Visitors' fingers can reach the gears that raise a robot's camera boom. They need a cover that comes off for adjusting the clutch.

Datum: the boom's pivot axis, 26 mm above a flat deck plate; depth is measured outward from the face of an upright bracket.

- Wheel on the pivot: 40 mm over its teeth, which begin 4.3 mm from the bracket's face. A clutch flange of 20 mm diameter lies between.
- Pinion: 20.8 mm over its teeth, 28.8 mm behind the pivot at the same height.
- The pivot's journal and clutch nut reach out 24.8 mm.
- Solar panels begin 40.8 mm from the bracket's face.
- The bracket backs the inner side, but ends 14 mm above and in front of the pivot, its corner rounded at 14 mm about the pivot. The deck plate closes the bottom.
- No load but a touch. Indoors and on a terrace, in view.
- Three a year.

A thin closed shell in three pieces a year suits PA12 powder printing, and paint then matches it to the robot.

The shell follows the two gears, so it stays small. Inside, a 21 mm radius clears the wheel by 1 mm, and a 12 mm radius clears the pinion by 1.6 mm. Straight sides run from there down to the deck. Walls are 2 mm thick.

It is 28 mm deep. The end wall's inner face lies at 26 mm, 1.2 mm beyond the journal, and the outside stays 12.8 mm short of the solar panels.

The side toward the bracket and the bottom are left open. The deck closes the bottom, and the bracket closes the inner side but for a 7 mm gap above and in front. Left open, that gap would let a finger in: the wheel's teeth turn 4.3 mm behind it, and ISO 13857 asks for at least 20 mm behind a slot this wide. The guard's open edge therefore has a lip there, 2 mm thick and reaching in to 13 mm above and in front of the pivot, its inner corner rounded at 13 mm about the pivot as the bracket's is at 14 mm, so that it laps 1 mm over the bracket's face and stays 2.3 mm off the teeth. The closed gap is still to be tested with a child's finger gauge. The lip passes the clutch flange by 3 mm, so the guard still lifts straight off. Two lugs, 2 mm thick, lie on the deck in front and behind. Each takes one M3 screw from above, outside the shell, where a key reaches it.

CAD program (build123d, mm):

```python
"""Boom guard. Covers gears and clutch. x points to the front and y up from the deck, with the pivot at x = 0, y = 26; z = 0 lies on the bracket's outer face."""

import math
from build123d import *

ROOF_Z = 548
CLEAR = {1.6: 1.8, 2: 2.4, 2.5: 2.9, 3: 3.4, 4: 4.5, 5: 5.5}  # clearance holes
MODULE = 0.8
BAR_T = 10
MODULE_EAR_T = 2
DECK_POST = 50
FRAME_T = 3
FRAME_Z = ROOF_Z + BAR_T + DECK_POST
FRAME_TOP = FRAME_Z + FRAME_T
HOOD_WALL = 2
HOOD_LUG = 6
SLOW_TEETH = 24  # the pinion
BOOM_D = 22
REST_H = 15
BOOM_Z = FRAME_TOP + REST_H + BOOM_D / 2
HUB_R = 14
BOOM_TEETH = 48
BOOM_CENTRES = MODULE * (BOOM_TEETH + SLOW_TEETH) / 2
GUARD_R, GUARD_DEPTH = 23, 28
GUARD_LIP_T, GUARD_LAP = 2, 1  # the lip keeps fingers out beside the bracket, which ends HUB_R above and in front of the pivot


def sin(degrees):
    return math.sin(math.radians(degrees))


def cos(degrees):
    return math.cos(math.radians(degrees))


def link_outline(a, b):
    """Two circles (x, y, radius) and what lies between their tangents."""
    (ax, ay, ar), (bx, by, br) = a, b
    along = math.degrees(math.atan2(by - ay, bx - ax))
    side = math.degrees(math.acos((ar - br) / math.hypot(bx - ax, by - ay)))
    on_a, on_b = (lambda t: (ax + ar * cos(t), ay + ar * sin(t))), (lambda t: (bx + br * cos(t), by + br * sin(t)))
    with BuildSketch() as outline:
        with BuildLine():
            ThreePointArc(on_a(along + side), on_a(along + 180), on_a(along - side))
            Line(on_a(along - side), on_b(along - side))
            ThreePointArc(on_b(along - side), on_b(along), on_b(along + side))
            Line(on_b(along + side), on_a(along + side))
        make_face()
    return outline.sketch


GUARD_LUGS = (-BOOM_CENTRES - HUB_R - HOOD_LUG, GUARD_R + HOOD_LUG)
PIVOT_H = BOOM_Z - FRAME_TOP
BRACKET_MOTOR = (-BOOM_CENTRES, PIVOT_H)


def guard_outline(inset):
    with BuildSketch() as outline:
        add(link_outline((0, PIVOT_H, GUARD_R - inset), (*BRACKET_MOTOR, HUB_R - inset)))
        with Locations((inset - BOOM_CENTRES - HUB_R, 0)):
            Rectangle(BOOM_CENTRES + HUB_R + GUARD_R - 2 * inset, PIVOT_H, align=Align.MIN)
    return outline.sketch


def lip_outline():
    """From amid the shell's wall, over the gap above and in front of the bracket, to a lap on the bracket's face."""
    edge = HUB_R - GUARD_LAP
    with BuildSketch() as mouth:
        with Locations((edge, PIVOT_H + edge)):
            Rectangle(2 * BOOM_CENTRES, 2 * PIVOT_H, align=Align.MAX)
        fillet(mouth.vertices().sort_by_distance((edge, PIVOT_H + edge, 0))[0], edge)
    with BuildSketch() as outline:
        add(guard_outline(HOOD_WALL / 2))
        add(mouth.sketch, mode=Mode.SUBTRACT)
    return outline.sketch


with BuildPart() as guard:
    with BuildSketch(Plane.XZ):
        with Locations((sum(GUARD_LUGS) / 2, GUARD_DEPTH / 2)):
            SlotCenterToCenter(GUARD_LUGS[1] - GUARD_LUGS[0], 11)
        with Locations(*[(x, GUARD_DEPTH / 2) for x in GUARD_LUGS]):
            Circle(CLEAR[3] / 2, mode=Mode.SUBTRACT)
    extrude(amount=-MODULE_EAR_T)
    extrude(guard_outline(0), amount=GUARD_DEPTH, dir=(0, 0, 1))
    extrude(guard_outline(HOOD_WALL), amount=GUARD_DEPTH - HOOD_WALL, dir=(0, 0, 1), mode=Mode.SUBTRACT)
    extrude(lip_outline(), amount=GUARD_LIP_T, dir=(0, 0, 1))

result = guard.part
```
